This part closes the top of a gearbox and comes off for inspection. Datum: the centre of its seat face, x across, y to the rear.

- The iron housing has an opening of 144 x 93 mm centred on the datum. Round it are ten M6 threads: at x ±78.5 with y -53.5, 0 and 53.5, and at x ±26 with y ±53.5.
- A 1 mm rubber gasket lies between, squeezed to 0.85. It sticks with age, so a screwdriver must be able to start the joint.
- A gear wheel of 67 mm radius turns beneath. Its crown passes 1.8 mm under the seat face, between y -36.5 and 3.5.
- The housing steps up at y 62.
- Warm splashing oil inside, at up to 0.3 bar; dust and splashes outside.

We need 10,000 a year.

The pressure is mild: 0.03 N/mm² on 144 x 93 mm is 400 N, or 40 N a screw. What matters is a flat rim that squeezes the gasket evenly between screws about 53 mm apart.

At 10,000 a year I die-cast it in A380. The plate is 171 x 121 mm and 6.5 mm thick at the rim. A recess 3 mm deep underneath gives the wheel 4.8 mm of air and leaves a rim 15 mm wide. Over the recess only 3.5 mm remains, so five rounded ribs, about 3 mm high, run from front to rear and stiffen it.

The ribs are cut back round the screws to flat seats 19 mm across, so every head bears squarely. Pins in the die form the holes, tapering from 7.2 to 6.6 mm, and four shallow notches in the edge are meant for a screwdriver. Only the front two can take it: at the rear the housing's step stands 1.5 mm behind the edge and keeps the blade out. The rear two let the cover go on either way round. The edges have 3° of draft.

The model, in CadQuery:

```python
"""Cover."""

import cadquery as cq

COVER_W, COVER_L, COVER_T, RIB = 171, 121, 6.5, 3.4
COVER_RIBS = [(66, 18), (44, 18), (0, 21), (-44, 18), (-66, 18)]  # x, width
COVER_LEDGES, COVER_NOTCHES = [(65, 20), (22.5, 25)], 140  # x, width; how far apart
COVER_SCREWS = [(x, y) for x in (-78.5, -26, 26, 78.5) for y in (-53.5, 0, 53.5) if y or abs(x) > 26]


def rounded(width, length, radius, dx=1, dy=1, nx=1, ny=1):
    """A grid of rectangles with rounded corners."""
    return cq.Sketch().rarray(dx, dy, nx, ny).rect(width, length).reset().vertices().fillet(radius)


def cover_notches():
    """To lever the cover off."""
    return cq.Workplane().placeSketch(rounded(3.5, 5, 1, COVER_NOTCHES, COVER_L, 2, 2)).extrude(0.8, taper=10)


wave = [(COVER_W, COVER_T)] + [(x + side * w / 2, COVER_T + RIB * (not side)) for x, w in COVER_RIBS for side in (1, 0, -1)]
section = (
    cq.Sketch()
    .polygon([(-COVER_W, 0), (COVER_W, 0), *wave, (-COVER_W, COVER_T), (-COVER_W, 0)])
    .vertices(cq.selectors.BoxSelector((-COVER_W / 2, -1, -1), (COVER_W / 2, 20, 1)))
    .fillet(7)
)
cover = cq.Workplane("XZ").placeSketch(section).extrude(COVER_L, both=True)
cover = cover.intersect(cq.Workplane().placeSketch(rounded(COVER_W, COVER_L, 4)).extrude(12, taper=3))

# ledges on the rim
for x, width in COVER_LEDGES:
    ledges = rounded(width, 3.6, 1, 2 * x, COVER_L - 2, 2, 2)
    cover = cover.union(cq.Workplane().placeSketch(ledges).extrude(2.5, taper=5))

cover = cover.cut(cover_notches())
cover = cover.cut(cq.Workplane().placeSketch(rounded(COVER_W - 30, COVER_L - 30, 8)).extrude(3, taper=20))

screw = (
    cq.Workplane("XZ")
    .polyline([(0, 0), (3.3, 0), (3.6, COVER_T), (9.5, COVER_T), (10.5, 12), (0, 12)])
    .close()
    .revolve(360, (0, 0, 0), (0, 1, 0))
    .val()
)
cover = cover.cut(cq.Workplane().pushPoints(COVER_SCREWS).eachpoint(lambda loc: screw.moved(loc), True))

result = cover
```
